An 18 kg bench pump needs one base that carries everything inside it, 600 a year. Measured from the centreline, the front wall's face and the floor's underside, it takes a 9 kg drive lowered in from above, its body 60 wide and 80 high about a point 69 right and 134 up, held by two M4 screws 38 either side of that point, 166 up, and three through the floor 103 right, at 65, 166 and 235 back; four M4 feet 105 either side, at 21.5 and 385 back; an 80 mm fan on the rear wall, 55 left and 130 up, with screws on a 71.5 square; and a snap-in mains inlet, 112 left and 75 up, for a 1.5 mm panel with a 27.5 x 32 cut-out. A cover 277 wide inside slides down over it and takes M5 screws from both sides, and cables must be tied along the floor. The base also takes a power supply, 62 left and 271 back, on four M4 screws 50 x 150 apart; an M4 earth stud, 55 left and 420 back; an inner wall, which holds the cover's tenth screw, on four M4 screws through the floor, two at 302 back, 70 and 115 right, and two 41 right, at 335 and 415 back; one M5 screw of a panel on the right side, 427 back and 63 up; and a front bezel on five 4.2 mm tapping screws. Four M6 bolt heads stand out behind the drive's flange, 38 either side of the drive's point and 16 above and below it.

The mains inlet snaps into 1.5 mm, so I make the whole chassis from 1.5 mm galvanised steel, punched and bent from one sheet into floor, front wall and rear wall. It is 276.5 mm wide, which leaves the cover 0.25 mm a side. The front wall has a 61 mm slot, open at the top, so the drive drops in complete. Both walls turn back 21 mm at their side edges and the floor turns up 18 mm along its sides; these flanges stiffen the sheet and take nine of the cover's ten screws. Bare sheet would hold fewer than two turns of an M5 thread, so threads sit in drawn collars 2.7 mm long. Behind the fan are 49 square holes of 7 mm. Six bridges, lanced 3.5 mm up from the floor, take cable ties without extra parts.

The part in CadQuery (millimetres):

```python
"""Chassis. x = 0 is the centreline; the front wall's face lies at y = 25 and the floor's underside at z = 10."""

import cadquery as cq

WIDTH, DEPTH, BOTTOM, TOP, CORNER = 280, 464, 10, 197, 7
T, BEND = 1.5, 1.5  # sheet, inside radius
SIDE = WIDTH / 2
CHASSIS_SIDE = SIDE - T - 0.25  # leaves the coated cover room to slide on
FEET = [(x, y) for x in (-105, 105) for y in (46.5, 410)]  # a stacked module's feet stand in dimples in the cover, above these
FRONT_SCREWS, REAR_Y, BAY_SCREW_Y, SILL_SCREW = [(33.5, 171.5), (33.5, 46.5)], 452, 327, (302.5, 19)
UPPER_Z, PANEL_Z = FRONT_SCREWS[0][1], 73
PANEL_SCREWS = [(BAY_SCREW_Y, PANEL_Z), (REAR_Y, PANEL_Z)]
BOTH_SIDES = [*FRONT_SCREWS, SILL_SCREW, (REAR_Y, UPPER_Z)]
LEFT_SCREWS = [*BOTH_SIDES, (REAR_Y, PANEL_Z)]
FLANGE, SILL, COLLAR = 21, 18, 1.2  # the chassis's flanges and tapped collars
BAY_X = 30
BAY_Y = 316
BAY_SCREWS = [(70, BAY_Y + 11), (115, BAY_Y + 11), (BAY_X + 11, 360), (BAY_X + 11, 440)]
FAN_AT = (-55, 140)
FAN_PITCH = 71.5
GRILLE, GRILLE_HOLE, GRILLE_PITCH = 7, 7, 9
INLET_AT = (-112, 85)
EARTH_AT = (-55, 445)
SUPPLY_AT = (-62, 296)
SUPPLY_HOLES = (50, 150)
FRONT_WINDOWS = [(-26, 77, 30, 24), (-74, 146, 84, 72), (69, 44, 96, 42)]  # switch, panel leads, air
REAR_WINDOWS = [(15.5, 160, 16, 34), (17, 98, 16, 68)]  # serial socket, contact strip
BRIDGE = (20, 5, 3.5)  # lanced for cable ties
BRIDGES = [(-127, 388), (-127, 270), (-127, 150), (-62, 95), (12, 226), (12, 280)]
BEZEL_D = 25
BEZEL_POSTS = [(-127, 77), (-3, 180), (-52, 77), (127, 160), (127, 22)]
HEAD_X, HEAD_Z = 69, 144
MOUNT_BOLTS = [(x, y) for x in (-38, 38) for y in (-16, 16)]
FLANGE_SCREWS = [(x, 32) for x, _ in MOUNT_BOLTS[::2]]
BLOCK = 60
BLOCK_H = 80
PLATE_T = 8
PLATE_X = HEAD_X + BLOCK / 2
PLATE_FEET = [(PLATE_X + PLATE_T / 2, y) for y in (90, 191, 260)]


def fields(plane, *boxes):
    """Rectangles by middle and size."""
    for u, v, w, h in boxes:
        plane = plane.moveTo(u, v).rect(w, h)
    return plane


def channel(plane, width, height):
    """Section of a sheet bent to a U, standing on its outside."""
    side, bend = width / 2, BEND + T
    return (
        plane.moveTo(-side, height)
        .lineTo(-side, bend)
        .tangentArcPoint((bend, -bend))
        .lineTo(side - bend, 0)
        .tangentArcPoint((bend, bend))
        .lineTo(side, height)
        .lineTo(side - T, height)
        .lineTo(side - T, bend)
        .tangentArcPoint((-BEND, -BEND))
        .lineTo(bend - side, T)
        .tangentArcPoint((-BEND, BEND))
        .lineTo(T - side, height)
        .close()
    )


def collars(body, d, plane, places, way=1):
    """Tapped collars drawn out of the sheet; way points from its outer face inward."""
    spots = plane.pushPoints(places)
    depth = way * (T + COLLAR)
    return body.union(spots.circle((d + T) / 2).extrude(depth)).cut(spots.circle(d / 2).extrude(depth))


def grid(at, pitch):
    return [(at[0] + i * pitch[0] / 2, at[1] + k * pitch[1] / 2) for i in (-1, 1) for k in (-1, 1)]


outer, knee = CHASSIS_SIDE, BEND + T
flat, middle, height = outer - knee, (BEZEL_D + DEPTH) / 2, TOP - BOTTOM - T - 1

# bent sheet: front, floor and rear, then the sills, then the flanges
chassis = channel(cq.Workplane("YZ", origin=(0, middle, BOTTOM)), DEPTH - BEZEL_D, height).extrude(flat, both=True)
sills = channel(cq.Workplane("XZ", origin=(0, middle, BOTTOM)), 2 * outer, SILL).extrude(
    (DEPTH - BEZEL_D) / 2 - FLANGE - 2, both=True
)
chassis = chassis.union(sills)
for y, x_dir in ((BEZEL_D, (1, 0, 0)), (DEPTH, (-1, 0, 0))):
    plane = cq.Workplane(cq.Plane((0, y, BOTTOM + 8), x_dir, (0, 0, 1)))
    chassis = chassis.union(channel(plane, 2 * outer, FLANGE).extrude(TOP - CORNER - BOTTOM - 10))

# front openings
front = cq.Workplane("XZ", origin=(0, BEZEL_D, 0))
chassis = chassis.cut(
    fields(front, *FRONT_WINDOWS, (HEAD_X, HEAD_Z + BLOCK_H / 2, BLOCK + 1, 2 * BLOCK_H + 1))
    .pushPoints(BEZEL_POSTS)
    .circle(4.8 / 2)
    .pushPoints([(HEAD_X + x, HEAD_Z + z) for x, z in MOUNT_BOLTS])  # room for their heads
    .circle(11 / 2)
    .extrude(-T)
)

# rear openings
rear = cq.Workplane("XZ", origin=(0, DEPTH, 0))
chassis = chassis.cut(fields(rear, *REAR_WINDOWS, (*INLET_AT, 27.5, 32)).extrude(T))
chassis = chassis.cut(
    cq.Workplane("XZ", origin=(FAN_AT[0], DEPTH, FAN_AT[1]))
    .rarray(FAN_PITCH, FAN_PITCH, 2, 2)
    .circle(5.3 / 2)
    .rarray(GRILLE_PITCH, GRILLE_PITCH, GRILLE, GRILLE)
    .rect(GRILLE_HOLE, GRILLE_HOLE)
    .extrude(T)
)

# floor openings
floor = cq.Workplane("XY", origin=(0, 0, BOTTOM))
chassis = chassis.cut(
    floor.pushPoints([*grid(SUPPLY_AT, SUPPLY_HOLES), *BAY_SCREWS, *PLATE_FEET])
    .circle(4.5 / 2)
    .pushPoints([EARTH_AT])
    .circle(4 / 2)
    .pushPoints(BRIDGES)
    .rect(BRIDGE[1], BRIDGE[0])
    .extrude(T)
)

# cable tie bridges
half, rise = BRIDGE[0] / 2, BRIDGE[2]
ramp = [(-half, 0), (rise - half, rise), (half - rise, rise), (half, 0)]
for x, y in BRIDGES:
    chassis = chassis.union(
        cq.Workplane("YZ", origin=(x, y, BOTTOM))
        .polyline([*ramp, *[(u, v + T) for u, v in ramp[::-1]]])
        .close()
        .extrude(BRIDGE[1] / 2, both=True)
    )

# tapped collars
chassis = collars(chassis, 4, floor, FEET)
chassis = collars(chassis, 4, front, [(HEAD_X + x, HEAD_Z + z) for x, z in FLANGE_SCREWS], way=-1)
chassis = collars(chassis, 5, cq.Workplane("YZ", origin=(-outer, 0, 0)), LEFT_SCREWS)
chassis = collars(chassis, 5, cq.Workplane("YZ", origin=(outer, 0, 0)), [*BOTH_SIDES, PANEL_SCREWS[1]], way=-1)

result = chassis
```
